- The tilting piece of a robot wrist: it turns about y and carries the tool's reducer along x. Origin: where both axes cross.
- Drive side: a reducer output, 84 mm across, seats at y = 42 with a 2 mm pilot. Ten M6 screws lie on a 68 mm circle at 30° steps; two 8 mm pins take the places at x = ±34.
- Other side: a bearing 50 × 65 × 7 mm, outer face at y = −54.
- Nose: a reducer seats at x = 128, with a 100 mm pilot 22 mm deep and eight M6 on 116 mm. Its input bearing, 20 × 47 × 14 mm, lies at x = 44 to 58.
- Bevel gears 46.8 mm across mesh at the origin; one enters with the nose reducer.
- Fixed cheeks at y = ±56, to 72 mm radius. At zero tilt they run back along −x, and narrow to 58 mm above and below the axis at x = −212.
- The drive reducer's fixed case, 100 mm across, reaches in through its cheek to y = 45.
- Tilt: 125° either way.
- Peak torque about y 610 N m; tool load 50 kg.
- 20 a year.

Two crossing bores round a gear chamber suit a cored sand casting; milling from solid would waste most of the block. A356 keeps weight off the end of the arm.

The hub is 96 mm across and ends at y = 44 and −54, which leaves 2 mm to the far cheek and 1 mm to the drive reducer's case. The neck is 84 mm outside and at most 54 mm inside, so 610 N m gives about 13 MPa. Where the nose reducer's bore thins the wall to 4 mm, between 108 mm outside and 100 mm inside, it is about 19 MPa.

Threads in aluminium limit the screws' grip, so the two pins share the torque. If they carried all of it, each would see 610 / 0.068 = 9 kN, or 112 MPa on 8 × 10 mm of hole wall.

The 47 mm bearing bore runs through without a shoulder. The bevel gear can then pass it with the reducer already assembled, and the reducer's input must place the bearing endwise. The nose widens to 132 mm only beyond the cheeks. At 125° of tilt its rim passes their edges by 4 mm.

The model, in CadQuery:

```python
"""Swing frame."""

import math
import cadquery as cq

STOCK = 3  # how far the hole cutters stand proud of their face
LEAD = 0.5  # lead-in chamfer of seats, spigots and shaft ends
BOND = 0.06  # play of a bonded seat
PITCH = {6: 1}
TAP_DRILL = {6: 5}
POINT = 140  # of the carbide drills
JIG_POINT = 118  # of the drills that go before a reamer
X, Y, Z = (1, 0, 0), (0, 1, 0), (0, 0, 1)
ORIGIN = (0, 0, 0)


def facing(way, at=ORIGIN):
    """The plane at a point that looks along an axis."""
    return cq.Plane(origin=at, xDir=Y if way == X else X, normal=way)


def polar(r, angle):
    return r * math.cos(math.radians(angle)), r * math.sin(math.radians(angle))


def spun(points):
    """The solid of an outline of (radius, height) points about z."""
    return cq.Workplane("XZ").polyline(points).close().revolve(360, (0, 0, 0), (0, 1, 0)).val()


def drum(plane, *rows):
    """A round body through (diameter, height) rows."""
    outline = [(0, rows[0][1]), *((d / 2, z) for d, z in rows), (0, rows[-1][1])]
    return cq.Workplane(obj=spun(outline).moved(plane.location))


def tapped(m, z, depth):
    core, end = TAP_DRILL[m] / 2, z - depth
    floor = end - 2 * PITCH[m]
    tip = floor - core / math.tan(math.radians(POINT / 2))
    return spun([(0, z + STOCK), (m / 2, z + STOCK), (m / 2, end), (core, end), (core, floor), (0, tip)])


def reamed(d, z, depth):
    core, end = d / 2 - 0.1, z - depth - 1
    tip = end - core / math.tan(math.radians(JIG_POINT / 2))
    return spun([(0, z + STOCK), (d / 2, z + STOCK), (d / 2, end), (core, end), (0, tip)])


def drilled(d, z, depth):
    end = z - depth
    tip = end - d / 2 / math.tan(math.radians(POINT / 2))
    return spun([(0, z + STOCK), (d / 2, z + STOCK), (d / 2, end), (0, tip)])


def holes(plane, cutter, points):
    return cq.Workplane(plane).pushPoints(points).eachpoint(lambda at: cutter.moved(at), True)


H_SWING_NEAR, H_SWING_FAR, H_SEAT_6 = 42, -54, 128
H_PINION_BEARING = 44
RECESS = 2  # depth of the pilot that takes a reducer's output
HUB_FACE = H_SWING_NEAR + RECESS
BORE_FLOOR = H_SEAT_6 - 22 - 1.5
BEND_PIN = (8, 20)
HUB, NOSE = facing(Y), facing(X)

# the cast body
skin = drum(HUB, (96, H_SWING_FAR), (96, HUB_FACE)).union(
    drum(NOSE, (84, 0), (84, 56), (108, 84), (108, 104), (132, 110), (132, H_SEAT_6))
)

# what its cores form
frame = skin.cut(
    drum(HUB, (59, H_SWING_FAR - 30), (59, -38), (66, -32), (66, 20), (54, 26))
).cut(
    drum(
        NOSE,
        (54, 0), (54, H_PINION_BEARING - 4), (41, H_PINION_BEARING - 2), (41, 61),
        (66, 66), (80, 92), (94, 107), (94, H_SEAT_6 + 30),
    )
)

# reducer side: output pilot, output screws and spring pins
frame = (
    frame
    .cut(drum(HUB, (84, H_SWING_NEAR), (84, HUB_FACE - LEAD), (84 + 2 * LEAD, HUB_FACE), (84 + 2 * LEAD, HUB_FACE + 10)))
    .cut(holes(HUB, tapped(6, H_SWING_NEAR, 14), [polar(34, 30 * k) for k in range(12) if k % 6]))
    .cut(holes(HUB, reamed(BEND_PIN[0], H_SWING_NEAR, BEND_PIN[1] / 2), [(34, 0), (-34, 0)]))
)

# bearing side: bearing seat
seat = 65 + BOND
frame = frame.cut(
    drum(
        HUB,
        (seat + 2 * LEAD, H_SWING_FAR - 10), (seat + 2 * LEAD, H_SWING_FAR),
        (seat, H_SWING_FAR + LEAD), (seat, H_SWING_FAR + 7),
    )
)

# nose: reducer bore and screws, boss and bearing seat
frame = (
    frame
    .cut(drum(NOSE, (100, BORE_FLOOR), (100, H_SEAT_6 - LEAD), (100 + 2 * LEAD, H_SEAT_6), (100 + 2 * LEAD, H_SEAT_6 + 10)))
    .cut(holes(NOSE, tapped(6, H_SEAT_6, 13), [polar(58, 22.5 + 45 * k) for k in range(8)]))
    .cut(drum(NOSE, (47, H_PINION_BEARING - 5), (47, 61 - LEAD), (47 + 2 * LEAD, 61), (58, 61), (58, H_SEAT_6)))
)

# mastering marks: at the zero of each axis, where its encoder is set, the hub's lines up
# with one on the far cheek, and the nose's with the tool flange's pin hole
dimple = drilled(3, 0, 1.5)
frame = (
    frame
    .cut(holes(facing(Z, (0, H_SWING_FAR + 12, 48)), dimple, [(0, 0)]))
    .cut(holes(facing(Y, (H_SEAT_6 - 9, 66, 0)), dimple, [(0, 0)]))
)

result = frame
```
